- Hangs one end of a drum-shaped radar from a bar between a drone's rear legs. 40,000 a year.
- Datum: centre of the radar's flat end face; z points away from the radar.
- Radar: 0.45 kg, held at both ends; three M4 threads, 9 mm deep, on a 34 mm circle, one of them straight away from the bar. At one end its plug and lead come out at the centre.
- Bar: 20 mm aluminium tube, parallel to the drum's axis and 84.5 mm from it, with a 4.5 mm cross hole at z = 8, pointing square to the line between the axes.
- The radar must keep its angle through landings.
- Weather, mud and spray.

Half of 0.45 kg is only 2.2 N, so stiffness and a fixed angle matter more than strength. Glass-filled nylon, injection-moulded, is stiff enough and needs no paint.

The arm is a shallow tray, 11 mm deep with a 3 mm floor and 3 mm rim, which resists bending sideways far better than a flat plate of the same weight. It is about 54 mm wide at the radar and narrows to 20 mm at the bar. The three M4 screws bear on the floor, and a 16 mm hole in the middle lets the plug through; every piece has it, so both ends take the same part.

At the bar a collar, 28 mm across and 16 mm wide, slides on with 0.25 mm of play at the radar's side, which the bore's draft widens to 0.6 mm at the other. Friction could let the radar swing on a hard landing, so a 4.5 x 28 mm stainless spring pin is pressed through collar and tube, and fills their 4.5 mm holes without slack. An M4 bolt has 0.25 mm of slack a side in them, which is 1.4 degrees at the tube's radius of 10 mm and 1.0 at the collar's 14 mm, and so lets the radar swing about 2.5 degrees either way. Side pins in the mould form the collar's hole.

The model, in FreeCAD:

```python
"""Radar hanger."""

import FreeCAD as App
import Part
from FreeCAD import Vector
import math

Y = Vector(0, 1, 0)
Z = Vector(0, 0, 1)


def polar(r, angle, at=(0, 0)):
    return at[0] + r * math.cos(math.radians(angle)), at[1] + r * math.sin(math.radians(angle))


def ring(r, count, start=0):
    return [polar(r, start + 360 * k / count) for k in range(count)]


CLEAR = {3: 3.4, 4: 4.5, 5: 5.5, 6: 6.6, 8: 8.5}
FRONT_Z, REAR_Z = 568, 668  # heights of the drone's front and rear rotor arms
DRAFT, PIN_DRAFT = 1.2, 0.6
YOKE_HALF = 40
SOCKET = (195, 248)
SOCKET_FLANGE = 4
SKID_BEND = 75
SKID_SPLAY = 8.5
FOOT_X = 280
FOOT_D = 30
ARCH_RAMP = 33
SKID_ENDS = {1: (203, 14, 168, FRONT_Z), -1: (226, 23, 184, REAR_Z)}  # front and rear: foot's y, shin's lean, knee's height, yoke's level
LEG_DROP = 62
TUBE_PLAY = 0.25
BAR_D = 20
BAR_Z = 266
DRUM = (-318, 183)
HANGER_W = 16
DRUM_SCREWS = ring(17, 3, 60)


def blended(points, radii):
    """A closed line through points in space, each corner rounded to its radius."""
    corners = []
    for k, (p, r) in enumerate(zip(points, radii)):
        if r:
            a = (points[k - 1] - p).normalize()
            b = (points[(k + 1) % len(points)] - p).normalize()
            half = a.getAngle(b) / 2
            middle = (a + b).normalize()
            corners.append((p + a * (r / math.tan(half)), p + middle * (r / math.sin(half) - r), p + b * (r / math.tan(half))))
        else:
            corners.append((p,))
    edges = []
    for here, onward in zip(corners, corners[1:] + corners[:1]):
        if len(here) == 3:
            edges.append(Part.Arc(*here).toShape())
        edges.append(Part.LineSegment(here[-1], onward[0]).toShape())
    return Part.Wire(edges)


def sketch(points, z=0):
    return blended([Vector(p[0], p[1], z) for p in points], [p[2] if len(p) > 2 else 0 for p in points])


def inset(points, by):
    """The same convex, counterclockwise outline, moved inward."""
    flat = [Vector(p[0], p[1], 0) for p in points]
    out = []
    for k, p in enumerate(flat):
        a = (p - flat[k - 1]).normalize()
        b = (flat[(k + 1) % len(flat)] - p).normalize()
        q = p + Z.cross(a + b) * (by / (1 + a.dot(b)))
        r = points[k][2] if len(points[k]) > 2 else 0
        out.append((q.x, q.y, r and max(r - by, 0.2)))
    return out


def lean(height, draft=DRAFT):
    return abs(height) * math.tan(math.radians(draft))


def is_straight(edge):
    ends = edge.Vertexes
    return len(ends) == 2 and abs(edge.Length - (ends[1].Point - ends[0].Point).Length) < 1e-6


def ruled(sections):
    """A solid with straight flanks from section to section."""
    faces = []
    for face in Part.makeLoft(sections, True, True).Faces:
        if all(is_straight(e) for e in face.Edges):
            corners = [v.Point for v in face.OuterWire.OrderedVertexes]
            face = Part.Face(Part.makePolygon(corners + corners[:1]))
        faces.append(face)
    shell = Part.makeShell(faces)
    shell.sewShape()
    return Part.makeSolid(shell)


def prism(points, z0, z1, draft):
    """An outline at z0 drawn out to z1, narrowing by the draft."""
    return ruled([sketch(points, z0), sketch(inset(points, lean(z1 - z0, draft)), z1)])


def leg_points(way):
    """Corners of the right skid's centre line, from below a socket down to the knee."""
    foot, shin, knee, level = SKID_ENDS[way]
    y, w = polar(SKID_BEND / math.cos(math.radians(90 + ARCH_RAMP - shin) / 2), -(90 + ARCH_RAMP + shin) / 2, (foot, SKID_BEND))
    u = y + lean(knee - w, shin)
    splay = math.radians(SKID_SPLAY)
    top = Vector(SOCKET[0], way * SOCKET[1], level - YOKE_HALF - SOCKET_FLANGE)
    return [top - Z * LEG_DROP, Vector(FOOT_X - knee * math.sin(splay), way * u, FOOT_D / 2 + knee * math.cos(splay))]


HIP, KNEE = leg_points(-1)
THIGH = (HIP - KNEE).normalize()
BAR_END = KNEE + THIGH * ((BAR_Z - KNEE.z) / THIGH.z)
HANGER_L = math.hypot(DRUM[0] - BAR_END.y, DRUM[1] - BAR_Z)
HANGER_COLLAR = 28

arm = [(-27, -33, 25), (HANGER_L - 9, -10), (HANGER_L - 9, 10), (-27, 33, 25)]
bar = Vector(HANGER_L, 0, 0)

hanger = prism(arm, 0, 11, DRAFT)
hanger = hanger.cut(prism(inset(arm, 3), 11, 3, DRAFT))

collar_r = HANGER_COLLAR / 2
hanger = hanger.fuse(Part.makeCone(collar_r, collar_r - lean(HANGER_W, PIN_DRAFT), HANGER_W, bar)).removeSplitter()

bore_r = (BAR_D + TUBE_PLAY) / 2
hanger = hanger.cut(Part.makeCone(bore_r, bore_r + lean(HANGER_W, PIN_DRAFT), HANGER_W, bar))

for x, y in DRUM_SCREWS:
    hanger = hanger.cut(Part.makeCylinder(CLEAR[4] / 2, 3, Vector(x, y, 0)))
hanger = hanger.cut(Part.makeCylinder(16 / 2, 3))
hanger = hanger.cut(Part.makeCylinder(CLEAR[4] / 2, 40, Vector(HANGER_L, -20, HANGER_W / 2), Y))  # a 4.5 mm spring pin fills it

result = hanger
Part.show(result)
```
